Design the lower half of the dry housing in a pool cleaner, watertight at 3 m. Datum: machine centre, z from the floor.

- Two gearmotors, 42 x 100 mm, lie along y at z = 53.5, faces at y = ±110: pilot 19 mm, M4 holes on a 35 mm circle, peak torque 3.2 N m. Each 12 mm shaft leaves through two 12 x 22 x 7 seals.
- A lid meets it at z = 84: 102 x 254 mm, twelve 3.5 mm screws at x = ±46.5, y = ±25 and ±75, and x = ±41, y = ±121; 3 mm O-ring cord; a dowel hole of 3.6 mm at (46.5, 88) and a dowel slot of 3.6 x 4.8 mm, which points to that hole, at (-46.5, -88).
- Chassis pillars at (±53, ±137), tops at z = 79.5, have 7 mm pilots and 4.2 mm screws.
- A circuit board rests at z = 78, its holes at x = ±29.5, y = 44 and 102.
- A brush cover below reaches z = 28. Posts at y = ±66 start 37.9 mm from the middle.

20,000 a year.

Seal bores and motor seats must stay true for years in water, so the box is glass-filled PBT, moulded with a slide at each end for the stepped seal bores.

Inside it is 68 mm wide at the top, enough for the 42 mm motors and the board's posts, and about 222 mm long. Walls and floor are 3.5 mm. At 3 m the floor sees 0.75 x 0.03 x 68² / 3.5² = 8.5 MPa, well within the material.

The end walls have draft, so each motor gets two flat seats and is held by two M4 screws from outside. Their holes lead into the dry room, so each screw needs a bonded sealing washer, 8 mm across, between its head and the flat boss. The seals press into a 22 mm bore and stop on a shoulder.

The flange carries a groove 4 x 2.3 mm, which squeezes the cord 23%. The screws stand outside the groove, about 50 mm apart along the sides, so none can leak. Two moulded pegs locate the lid.

Four ears fit over the pillars' pilots, each with a gusset down the box's corner.

CAD program (build123d, mm):

```python
"""Motor box."""

import math
from build123d import *

DRAFT = 0.6
SMALL_PILOT = 2.4
PILOT = 2.9
BOSS = 7.5
BIG_CLEAR = 4.8
DRIVE_Z = 53.5
BLOCK_SCREW = (53, 137)
PILLAR_W = 11
BOX_X = 34
BOX_Y = 110
BOX_Z = 28.5
BOX_TOP = 84
BOX_WALL = 4
ROOF_T = 3.5
SEAL_X = 39.5
SEAL_Y = 115.5
GROOVE_W = 4
GROOVE_H = 2.3
FLANGE_X = 51
FLANGE_Y = 127
BOX_SCREWS = [(way * x, y) for way in (1, -1) for x, y in ((41, -121), (46.5, -75), (46.5, -25), (46.5, 25), (46.5, 75), (41, 121))]
BOX_DOWELS, EAR_Z = [(46.5, 88), (-46.5, -88)], BOX_TOP - BOX_WALL - 0.5
SEAL_OD, SEAL_W, SEAL_SEAT, PUMP_SEAT = 22, 7, 3.5, 5.2  # ISO 6194 seals, two on each shaft, with grease between them
GEARMOTOR_PCD = 35
GEARMOTOR_PILOT = 19
BOARD_Y = 73
BOARD_Z = 78
BOARD_HOLES = [(x, y) for x in (-29.5, 29.5) for y in (-29, 29)]
SIDES = (Rot(90, 0, 0), Rot(0, 0, 180) * Rot(90, 0, 0))  # right, left
ENDS = (Rot(0, 0, 0), Rot(0, 0, 180))  # as drawn, and half a turn round to the other end
CUT = Mode.SUBTRACT


def tan(angle):
    return math.tan(math.radians(angle))


def bearing_of(a, b):
    return math.degrees(math.atan2(b[1] - a[1], b[0] - a[0]))


def rect(x0, x1, y0, y1, z=0, r=0, plane=Plane.XY):
    with BuildSketch(plane.offset(z)) as sketch:
        with Locations(((x0 + x1) / 2, (y0 + y1) / 2)):
            RectangleRounded(x1 - x0, y1 - y0, r) if r else Rectangle(x1 - x0, y1 - y0)
    return sketch.sketch


def outline(points, z=0, r=0, plane=Plane.XY):
    with BuildSketch(plane.offset(z)) as sketch:
        Polygon(*points, align=None)
        if r:
            fillet(sketch.vertices(), r)
    return sketch.sketch


def peg(d, z0, z1, draft=DRAFT):
    """A round post or hole that is d across at z0 and narrows toward z1."""
    way, r = Plane((0, 0, z0), z_dir=(0, 0, z1 - z0)), d / 2
    return Solid.make_cone(r, r - abs(z1 - z0) * tan(draft), abs(z1 - z0), way) if draft else Solid.make_cylinder(r, abs(z1 - z0), way)


def slab(x0, x1, y0, y1, z0, z1, r=0, draft=DRAFT):
    """A block of that outline at z0, which narrows toward z1."""
    e = abs(z1 - z0) * tan(draft)
    if draft < 0:
        return slab(x0 + e, x1 - e, y0 + e, y1 - e, z1, z0, r and r - e, -draft)
    face = rect(x0, x1, y0, y1, z0, r and max(r, e + 0.2)).face()
    face = face if z1 > z0 else -face
    return Solid.extrude_taper(face, (0, 0, z1 - z0), draft) if draft else Solid.extrude(face, (0, 0, z1 - z0))


PINION_AT = (0, DRIVE_Z)


def corners(x, y):
    return [(a * x, b * y) for a in (1, -1) for b in (1, -1)]


SEAL_TOP, PUMP_SEAL_TOP = (seat + 2 * SEAL_W + 1 for seat in (SEAL_SEAT, PUMP_SEAT))


def box_slab(grow, z0, z1, draft=DRAFT):
    return slab(-BOX_X - grow, BOX_X + grow, -BOX_Y - 0.8 - grow, BOX_Y + 0.8 + grow, z0, z1, 5 + grow, draft)


def board_posts(inset, top):
    """Posts for the board, which stand against the walls, or the pockets that core them out from below."""
    reach = lambda x: sorted((x - math.copysign(3.2 - inset, x), math.copysign(BOX_X + 1.5 - inset, x)))
    return [slab(*reach(x), BOARD_Y + y - 3.2 + inset, BOARD_Y + y + 3.2 - inset, BOX_Z + (not inset), top, 1.5) for x, y in BOARD_HOLES]


def block_ear(at):
    """It stands on a pillar of the chassis, whose pilot it takes; a gusset ties it to the box's corner."""
    corner = (math.copysign(BOX_X, at[0]), math.copysign(BOX_Y, at[1]))
    reach = math.dist(at, corner)
    with BuildPart() as ear:
        add(slab(-PILLAR_W / 2, reach - 10, -PILLAR_W / 2, PILLAR_W / 2, BOX_TOP, EAR_Z, PILLAR_W / 2 - 0.1, 1))
        add(Solid.make_loft([rect(8, reach, -1.8, 1.8, EAR_Z + 0.5).wire(), rect(reach - 2, reach, -1.4, 1.4, EAR_Z - 26).wire()], ruled=True))
        add(peg(7.15, EAR_Z, EAR_Z + 1.7, 10), mode=CUT)
        add(peg(BIG_CLEAR, EAR_Z, BOX_TOP, 0), mode=CUT)
    return Pos(*at) * Rot(0, 0, bearing_of(at, corner)) * ear.part


with BuildPart() as box:
    add(box_slab(BOX_WALL - 0.5, BOX_TOP, BOX_Z))
    add(slab(-FLANGE_X, FLANGE_X, -FLANGE_Y, FLANGE_Y, BOX_TOP, EAR_Z, 12, 1))
    for x, y in corners(*BLOCK_SCREW):
        add(block_ear((x, y)))
    with Locations(*BOX_DOWELS):
        add(peg(3.5, BOX_TOP, BOX_TOP + 3, 3))
    with Locations(*BOX_SCREWS):
        add(peg(BOSS, BOX_TOP - 1, BOX_TOP - 13))
    with Locations(*SIDES):
        with Locations(PINION_AT):
            add(peg(SEAL_OD + 4.8, BOX_Y + 2, BOX_Y + SEAL_TOP))
            with PolarLocations(GEARMOTOR_PCD / 2, 2):
                add(peg(9.5, BOX_Y + 2, BOX_Y + 5))
    add(box_slab(0, BOX_TOP, BOX_Z + ROOF_T), mode=CUT)
    with Locations(*ENDS):  # flat seats for the gearmotors
        for x in (-GEARMOTOR_PCD / 2, GEARMOTOR_PCD / 2):
            seat = outline([(BOX_Y + 2, BOX_Z + 1), (BOX_Y + 2, DRIVE_Z + 5), (BOX_Y, DRIVE_Z + 5), (BOX_Y, DRIVE_Z - 16), (BOX_Y - 0.2, BOX_Z + 1)], x, plane=Plane.YZ)
            add(extrude(seat, amount=3.2, both=True, mode=Mode.PRIVATE))
    add(board_posts(0, BOARD_Z))
    add(board_posts(1.2, BOARD_Z - 11), mode=CUT)
    for x, y in BOARD_HOLES:
        with Locations((x, BOARD_Y + y)):
            add(peg(SMALL_PILOT, BOARD_Z, BOARD_Z - 9), mode=CUT)
    with Locations(*SIDES), Locations(PINION_AT):
        add(peg(GEARMOTOR_PILOT + 0.1, BOX_Y + SEAL_SEAT, BOX_Y - 1, 0), mode=CUT)
        add(peg(SEAL_OD, BOX_Y + SEAL_TOP, BOX_Y + SEAL_SEAT, 0), mode=CUT)  # the seals stop on its shoulder
        add(peg(SEAL_OD + 1, BOX_Y + SEAL_TOP, BOX_Y + SEAL_TOP - 1, 30), mode=CUT)
        with PolarLocations(GEARMOTOR_PCD / 2, 2):
            add(peg(4.4, BOX_Y + 5, BOX_Y - 1, 0), mode=CUT)
    with Locations(*BOX_SCREWS):
        add(peg(PILOT, BOX_TOP, BOX_TOP - 11), mode=CUT)
    with BuildSketch(Plane.XY.offset(BOX_TOP)):
        RectangleRounded(2 * SEAL_X + GROOVE_W, 2 * SEAL_Y + GROOVE_W, 10 + GROOVE_W / 2)
        RectangleRounded(2 * SEAL_X - GROOVE_W, 2 * SEAL_Y - GROOVE_W, 10 - GROOVE_W / 2, mode=CUT)
    extrude(amount=-GROOVE_H, mode=CUT)

result = box.part
```
